Design the front of the band that separates cabinet and enclosure. The operator's controls sit in it, so it must face a standing person.

All sizes run back from its front and up from its underside. Two side plates, 1296 mm apart, close its ends; their edge goes from (0, 0) to (0, 25), (105, 105) and then level. The enclosure's sill stands on the level part, 105 to 107 mm back. The frame's face is 70 mm back, and the band must clear it by 2 mm. A drawer front ends 3 mm below the underside.

The control plate measures 530 x 100 mm and lies on the slope's middle, centred 208 mm right of the machine's middle. It has 4.5 mm holes at ±255 and ±40 mm. Its switches and nuts fill 400 x 30 mm behind it and reach 45 mm deep. A finger presses with 50 N. Thirty a year.

The side plates already draw the section, so this is one long folded sheet: 2 mm DC01, 1296 mm long, welded to them at both ends.

Its slope is 132 mm long, which leaves 16 mm above and below the control plate. At the top, a 40 mm ledge gives the enclosure's sill a seat. At the bottom, a return runs 68 mm back, covers the gap over the drawer and stops 2 mm before the frame. The three folds stiffen the sheet against a finger's push.

The opening for the switches is 480 x 70 mm. The control plate drops in with its switches and nuts already fitted, and still laps the opening by 25 mm at the ends and 15 mm above and below. The plate's screws go into M4 clinch nuts in 5.4 mm holes, as the sheet is too thin for threads.

The section closes in on itself, so the press brake needs a gooseneck punch.

The part in CadQuery (millimetres):

```python
"""Front band."""

import math
import cadquery as cq

CLINCH_HOLE = {4: 5.4, 5: 6.4, 6: 8.7}
SHEET = 2
X_OUT, Y_OUT = 650, 600
Y_SILL = 495
Z_BAND, Z_BAND_EDGE, Z_DECK = 875, 900, 980
Y_LEDGE = 455  # inner edge of sill and band
LEG_Y = 490
TUBE = 80
Y_FRAME = LEG_Y + TUBE / 2
RING_GAP = 2
PLATE_X, PLATE_L, PLATE_W = 208, 530, 100  # button plate
PLATE_SCREWS = (255, 40)


def inset(points, by):
    """The open line moved to its left."""
    line = [cq.Vector(*p) for p in points]
    ways = [(b - a).normalized() for a, b in zip(line, line[1:])]
    normals = [cq.Vector(-w.y, w.x) for w in ways]
    corners = [
        p + (m + n) * (by / (1 + m.dot(n)))
        for p, m, n in zip(line, normals[:1] + normals, normals + normals[-1:])
    ]
    return [(p.x, p.y) for p in corners]


def along(corners):
    """A test for the bend edges that run in x through the given (y, z) corners."""
    return lambda e: any(math.dist((e.Center().y, e.Center().z), p) < 0.01 for p in corners)


BAND_LINE = [(Y_OUT - y, z - Z_BAND) for y, z in [(Y_LEDGE, Z_DECK), (Y_SILL, Z_DECK), (Y_OUT, Z_BAND_EDGE), (Y_OUT, Z_BAND), (Y_FRAME + RING_GAP, Z_BAND)]]
INNER_LINE = inset(BAND_LINE, SHEET)

# the button plate's seat on the band
(high_y, high_z), (low_y, low_z) = BAND_LINE[1:3]
DESK = cq.Plane(
    origin=(PLATE_X, (low_y + high_y) / 2, (low_z + high_z) / 2),
    xDir=(1, 0, 0),
    normal=(0, low_z - high_z, high_y - low_y),
)

band = (
    cq.Workplane("YZ")
    .polyline(BAND_LINE + INNER_LINE[::-1])
    .close()
    .extrude(X_OUT - SHEET, both=True)
)
band = band.edges("|X").filter(along(INNER_LINE[1:-1])).fillet(SHEET)
band = band.edges("|X").filter(along(BAND_LINE[1:-1])).fillet(2 * SHEET)

window = (
    cq.Workplane(DESK)
    .placeSketch(cq.Sketch().rect(PLATE_L - 50, PLATE_W - 30).vertices().fillet(5))
    .extrude(2 * SHEET, both=True)
)
screws = (
    cq.Workplane(DESK)
    .rarray(2 * PLATE_SCREWS[0], 2 * PLATE_SCREWS[1], 2, 2)
    .circle(CLINCH_HOLE[4] / 2)
    .extrude(2 * SHEET, both=True)
)

result = band.cut(window).cut(screws)
```
